At its moving end a scissor lift rolls in steel channels, and four rollers, one on each arm, carry it there. A roller turns on a 40 mm axle by way of a bought plain bush, 44 mm outside, which is pressed in over 24 mm and has a flange at one end. Between that flange and the retaining washer the axle offers 28.3 mm. The channel, of S355 steel, is 80 mm high inside, and the flange opposite the running face must keep the roller from lifting off. Each roller bears about 5 kN with the load centred and up to 7 kN when it stands off the middle, and travels back and forth over 123 mm, slowly, among some dust. Eighty are needed a year.

The channel's height sets the diameter. At 78 mm the roller has 2 mm of play, so it touches only one flange at a time and can roll, while the other flange still catches it when the lift tries to rise.

It is 28 mm wide, 0.3 mm less than the axle offers. Less its chamfers, 26 mm bear on the track. A 7 kN load then presses with 0.418 x √(7,000 x 210,000 / (26 x 39)) = 503 MPa, which the S355 channel stands without denting.

The roller always works the same short stretch of track, so its rim must not wear flat. It is turned from C45 tube, induction-hardened and ground inside and out. The 44 mm bore holds the bush by its press fit, and a 1.5 mm chamfer at each mouth starts it straight. The rims have 1 mm chamfers.

CAD program (CadQuery, mm):

```python
"""Roller."""

import cadquery as cq

LEAD_IN = 1
BUSH_OD = 44
ROLLER_D = 78
ROLLER_W = 28

outer = ROLLER_D
inner = BUSH_OD
edge = LEAD_IN
mouth = 1.5

result = (
    cq.Workplane("XY")
    .circle(outer / 2)
    .circle(inner / 2)
    .extrude(ROLLER_W)
    .edges(cq.selectors.RadiusNthSelector(-1))
    .chamfer(edge)
    .edges(cq.selectors.RadiusNthSelector(0))
    .chamfer(mouth)
)
```
